- Seals the lid of a suction chamber in a window cleaning robot at 2.8 kPa below the air outside. Air in the chamber is damp.
- Datum: the chamber's centre; heights from the glass.
- Chamber rim: top at 36 mm, 40 x 89 mm outside, 2 mm wide. Outer corners have a radius of 8 mm, except the one at +x, -y, which has 22 mm.
- Lid: its flat underside stops at 37.4 mm on four screw bosses, about 6 mm across, at (±24.5, ±33). A spigot on the lid drops into the rim with 0.25 mm of play.
- The lid and rim are plastic mouldings, so the gap varies a little along its length.
- It must stay on the lid while that is handled and put down.
- 50,000 a year.

The gap is 1.4 mm, set by hard stops, and the pressure is low. Closed-cell foam fills an uneven gap with little force and doesn't soak up the damp. It is die-cut from 2 mm sheet and squeezed by 30%, which leaves room for warp both ways.

The inner edge follows the rim's, so the ring slips over the lid's spigot and is placed by it before it is stuck to the lid. The outer edge goes 1.1 mm past the rim. That makes a band 3.1 mm wide, easier to lift off the sheet and lay down than one of 2 mm, and still 0.4 mm clear of the bosses.

The 22 mm corner is kept, so the ring fits only one way round.

The part in CadQuery (millimetres):

```python
"""Plenum gasket, drawn before it is squeezed. z = 0 is its face on the chamber's rim, 36 mm from the glass."""

import cadquery as cq

WALL = 2
PLENUM_W = 40
PLENUM_L = 89
PLENUM_CORNER = 8
GASKET = 2
GASKET_W = 3
PLENUM_RELIEF = 22  # the corner at +x, -y is rounder, and keys the lid and the gasket


def plenum_block(height, grow=0):
    return (
        cq.Workplane("XY")
        .rect(PLENUM_W + 2 * grow, PLENUM_L + 2 * grow)
        .extrude(height)
        .edges("|Z exc (>X and <Y)")
        .fillet(PLENUM_CORNER + grow)
        .edges("|Z and >X and <Y")
        .fillet(PLENUM_RELIEF + grow)
    )


def make_plenum_gasket():
    return plenum_block(GASKET, GASKET_W - WALL + 0.1).cut(plenum_block(GASKET, -WALL))


result = make_plenum_gasket()
```
